- Job: a fixed cross axle of a pool cleaning robot. Two foam-covered roller tubes turn on it, end to end.
- All positions are from the robot's middle, the same on both sides.
- The rollers' plain bushes have 12.3 mm bores.
- Side plates hold the axle in bushes of 12.3 mm bore, from 251 to 259 mm.
- Nylon thrust washers, 13 x 24 x 2.5 mm, lie outside them, up to 261.5 mm. The axle must keep the washers in place.
- The covers' inner faces stand at 267 mm.
- At the middle, a fork with a 12.2 mm slot bears on the axle from above.
- Worst load: 180 N upward, half of the flooded robot, taken at mid-span as if the fork were missing.
- Rollers turn at 64 rpm in chlorinated water.
- It must come out for service with simple tools. 6,000 a year.

Bright 316 stainless bar of 12 mm fits the 12.3 mm bushes as it comes, resists pool water and needs no work along its length. Only the two ends are turned.

Without the fork, 180 N in the middle of a 510 mm span gives 23 N m. Over a section modulus of 170 mm³ that is 135 MPa, below the 205 MPa yield strength of annealed bar. The same load would bend the axle by about 2.5 mm, which is why the fork is worth having.

Each end has a groove 9 mm across and 1.15 mm wide, starting at 262.1 mm, for a standard E-clip. This leaves 0.6 mm beyond each thrust washer, so the side plates aren't clamped. An E-clip pushes on from the side and levers off with a screwdriver; a thread and nut would cost more and could loosen. The axle is 530 mm long and ends 2 mm short of the covers. A 0.6 mm chamfer leads it through the bushes.

The part in CadQuery (millimetres):

```python
"""Axle."""

import cadquery as cq

AXLE_D = 12
AXLE_END = 265
CLIP_GROOVE = (9, 262.1, 263.25)  # DIN 6799 size 9: diameter, from, to


def lathe(corners):
    """A body of revolution about z through corners (r, z)."""
    return cq.Workplane("XZ").polyline(corners).close().revolve(360, (0, 0), (0, 1))


AXLE_PROFILE = [
    (AXLE_D / 2, CLIP_GROOVE[1]),
    (CLIP_GROOVE[0] / 2, CLIP_GROOVE[1]),
    (CLIP_GROOVE[0] / 2, CLIP_GROOVE[2]),
    (AXLE_D / 2, CLIP_GROOVE[2]),
    (AXLE_D / 2, AXLE_END - 0.6),
    (AXLE_D / 2 - 0.6, AXLE_END),
    (0, AXLE_END),
]

axle = lathe([(r, -z) for r, z in AXLE_PROFILE[::-1]] + AXLE_PROFILE)

result = axle
```
